Samples spill in the weighing chamber of a 0.1 mg balance, so its floor is a separate piece that users lift out through a side doorway, 156 mm wide and 218 mm high, and wipe with water or 70% ethanol. It lies on a flat deck, and from the pan's centre its room ends at the door tracks, x = ±94.4 mm, and at the panes, y = −87 and 107 mm; in the corners, posts stand beyond x = ±82 mm, in front of y = −74 mm and behind y = 97 mm. A collar of 16 mm diameter rises through it at the centre, an earthing spring at (78, 34) pushes up with about 0.4 N to carry off static charge, and vessels of up to 450 g may be set down on it; 3,000 a year are required.

The floor has to conduct, resist spilt chemicals and stay down by its own weight. A flat sheet of stainless 304, 1 mm thick, does all three. It weighs about 0.28 kg, or 2.8 N, against the spring's 0.4 N, so it keeps contact with the spring and needs no fastener that the user would have to undo.

The plate is 188 × 193 mm with notched corners, which clear the posts by 0.5 mm. It stops 0.5 mm short of the panes and 0.4 mm short of the tracks. Those gaps let it drop in without forcing and leave little bare deck for spills to reach. The 17 mm hole leaves 0.5 mm round the collar.

Both sides are longer than the doorway is wide, so the plate goes out standing on edge, under the 218 mm of height.

A plain plate would offer no grip: it would lie flat on the deck, and gaps of 0.4 to 0.5 mm let no finger under its edges. So a tab, 30 mm long and 10 mm high, is bent up in the middle of the right side edge. Finger and thumb can pinch it there when the door is open. Its outer face stands 1 mm inside that edge: even when the plate has shifted by the 0.5 mm round the collar, the tab stays 0.9 mm short of the track and clear of the sliding door. The laser cuts the tab and a relief slit at each end of it, and one bend follows.

A laser cuts outline and hole in one pass, and at 3,000 a year no punching tool is needed. All corners are rounded, by 1 or 2 mm, for the hands that lift it. This does not blunt the cut edges of the sheet, so they are deburred on both faces before the tab is bent.

CAD program (CadQuery, mm):

```python
"""Floor plate. The origin lies on its underside, 46 mm in front of the pan's centre."""

import cadquery as cq

POST_X = (82, 98)
FRONT_POST_Y, REAR_POST_Y = (-46, -31), (143, 158)
PANE_Y = (-42.5, 154.5)
DOOR_X = 96.5
TRACK_X = (DOOR_X - 2, DOOR_X + 1.8)
PAN_Y = 46
FLOOR_T = 1
COLLAR_D = 16
TAB_L, TAB_H, TAB_INSET = 30, 10, 1  # the grip, set back from the right edge to clear the door
SLIT = 2  # width of the relief at each end of the tab


def both_sides(corners):
    """The corners of the right half, and their mirror images."""
    return corners + [(-x, y) for x, y in reversed(corners)]


x0, x1 = POST_X[0] - 0.5, TRACK_X[0] - 0.5
y0, y1, y2, y3 = PANE_Y[0] + 2, FRONT_POST_Y[1] + 3.5, REAR_POST_Y[0] - 0.5, PANE_Y[1] - 2

# The tab's two ends, its bend's outer radius, and the line where the bend starts
t0, t1 = (y1 + y2 - TAB_L) / 2, (y1 + y2 + TAB_L) / 2
bend_r = 2 * FLOOR_T
bend_x = x1 - TAB_INSET - bend_r
c = 0.5**0.5  # for the middle of a quarter arc

# Room for the tab in the plate's edge, with a round-ended slit on each side
recess = (
    cq.Workplane("XY")
    .moveTo(x1 + 1, t0 - SLIT)
    .lineTo(bend_x, t0 - SLIT)
    .threePointArc((bend_x - SLIT / 2, t0 - SLIT / 2), (bend_x, t0))
    .lineTo(bend_x, t1)
    .threePointArc((bend_x - SLIT / 2, t1 + SLIT / 2), (bend_x, t1 + SLIT))
    .lineTo(x1 + 1, t1 + SLIT)
    .close()
    .extrude(FLOOR_T)
)

# The cut edges are deburred on both faces before the tab is bent
tab = (
    cq.Workplane("XZ", origin=(0, t1, 0))
    .moveTo(bend_x, 0)
    .threePointArc((bend_x + bend_r * c, bend_r * (1 - c)), (bend_x + bend_r, bend_r))
    .lineTo(bend_x + bend_r, TAB_H)
    .lineTo(bend_x + bend_r - FLOOR_T, TAB_H)
    .lineTo(bend_x + bend_r - FLOOR_T, bend_r)
    .threePointArc((bend_x + (bend_r - FLOOR_T) * c, bend_r - (bend_r - FLOOR_T) * c), (bend_x, FLOOR_T))
    .close()
    .extrude(TAB_L)
    .edges("|X and >Z")
    .fillet(2)
)

result = (
    cq.Workplane("XY")
    .polyline(both_sides([(x0, y0), (x0, y1), (x1, y1), (x1, y2), (x0, y2), (x0, y3)]))
    .close()
    .extrude(FLOOR_T)
    .cut(recess)
    # outer corners
    .edges("|Z and (<X or >X or <Y or >Y)")
    .fillet(1)
    # inner corners, beside the posts
    .edges("|Z")
    .edges(cq.selectors.BoxSelector((-x0 - 1, y1 - 1, -1), (x0 + 1, y2 + 1, FLOOR_T + 1)))
    .fillet(2)
    .faces(">Z")
    .workplane(origin=(0, PAN_Y, 0))
    .hole(COLLAR_D + 1)
    .union(tab)
)
```
